- Job: hold the eye of a gas strut at the right distance from a lift arm on a sewer crawler, so that it swings freely and doesn't rub.
- The arm is 6.7 mm thick and tapped M5 right through.
- The eye is 5 mm wide with a 6 mm bore. Its middle lies 8 mm from the arm's inner face. It needs a few tenths of end play.
- The pivot is a standard shoulder screw: shoulder 6 mm across and 8 long, then 9.5 mm of M5 thread. The thread should fill the arm and end flush with its outer face.
- The strut pushes with 50 N, across the screw.
- It is wet, and the strut may be changed in service.
- 200 a year.

The screw's 9.5 mm thread is 2.8 mm longer than the arm is thick. Its shoulder therefore has to seat 2.8 mm off the arm, while the eye starts 5.5 mm off. One stepped sleeve does both.

It is 5.4 mm long and 10 mm across. A 5.1 mm hole passes the thread, and a 6.1 mm counterbore stops 2.8 mm from the arm. The shoulder lands on that floor and clamps the sleeve to the arm. The rest of the shoulder sticks out to 10.8 mm, so the 5 mm eye has 5.4 mm between sleeve and screw head: 0.4 of play.

Turned stainless 303 suits a small wet part, and drilling and counterboring follow from the same end. The floor is only about 0.4 mm wide under the shoulder, so the screw is tightened lightly and held with threadlocker.

CAD program (FreeCAD, mm):

```python
"""Strut spacer."""

import FreeCAD as App
import Part
from FreeCAD import Vector

LINK_T = 6.7
LINK_X = 25.6
PIVOT_D = 6
PIVOT_THREAD = 9.5
STRUT_X = 17.6
STRUT_EYE_T = 5

SPACER_L, SPACER_FLOOR = LINK_X - STRUT_X - STRUT_EYE_T / 2 - 0.1, PIVOT_THREAD - LINK_T

spacer = Part.makeCylinder(10 / 2, SPACER_L).cut(Part.makeCylinder(5.1 / 2, SPACER_L))

# lead-ins on the outer and inner rims at both ends
rims = [e for e in spacer.Edges if isinstance(e.Curve, Part.Circle)]
spacer = spacer.makeChamfer(0.3, rims)

# the screw's shoulder seats here
spacer = spacer.cut(Part.makeCylinder((PIVOT_D + 0.1) / 2, SPACER_L - SPACER_FLOOR, Vector(0, 0, SPACER_FLOOR)))

result = spacer
Part.show(result)
```
